The first joint of a small robot finger swings through 90 degrees, at up to 290 degrees a second, on a steel pin. The pin needs a bearing in the aluminium part that carries it. One is needed.

- Housing: a tongue 10 mm thick with a 6.00 mm hole, chamfered on the side from which the bearing enters.
- Pin: 4.00 mm stainless steel, held at both ends in a nylon fork.
- The fork's cheek is 0.75 mm from the tongue on the entry side and 0.25 mm on the other. The bearing must keep the fork from shifting sideways by more than about 0.5 mm in all.
- Load: 103 N across the pin from the drive ropes at stall. They pull on a drum on the fork, 10 mm to one side of the tongue's middle. A knock on the fingertip adds a tilting moment of 1.5 N m.
- Dry indoor use; it must not work loose.

Slow swinging under a modest load suits a plain bearing, and a ball bearing would not fit between a 4 mm pin and a 6 mm hole. I turn it from phosphor bronze, which runs well on stainless steel.

The bearing fills the tongue's full 10 mm, because the tilting moment decides the length. Over 10.5 mm with the collar, 1.5 N m makes a peak of about 20 MPa at the ends. The ropes' 103 N would make only 2.5 MPa if it pulled in the middle; 10 mm to the side it adds a tilting moment of 1.0 N m, and peaks at about 17 MPa. A knock at stall can thus bring 37 MPa to one end for a moment, which phosphor bronze bears, as it yields only at well over 100 MPa.

The outside is 6.025 mm, a light press in the 6.00 hole, with a 0.3 mm chamfer to start it. The bore is reamed to 4.03 mm, so the pin still turns freely once pressing has closed the bore a little. A collar, 8 mm across and 0.5 thick, stops the bush at the right depth and fills the wider gap to 0.25 mm, the same as on the other side.

The part in CadQuery (millimetres):

```python
"""Bush."""

import cadquery as cq

TONGUE_T = 10
PRESS = 0.025
LEAD_IN = 0.3
BUSH_D, BUSH_BORE, BUSH_COLLAR_D, BUSH_COLLAR_L = 6, 4.03, 8, 0.5

seat, end = (BUSH_D + PRESS) / 2, BUSH_COLLAR_L + TONGUE_T

# From the collar, which stops on the tongue, over the pressed seat.
result = (
    cq.Workplane("XZ")
    .polyline([
        (BUSH_BORE / 2, 0),
        (BUSH_COLLAR_D / 2, 0),
        (BUSH_COLLAR_D / 2, BUSH_COLLAR_L),
        (seat, BUSH_COLLAR_L),
        (seat, end - LEAD_IN),
        (seat - LEAD_IN, end),
        (BUSH_BORE / 2, end),
    ])
    .close()
    .revolve(360, (0, 0, 0), (0, 1, 0))
)
```
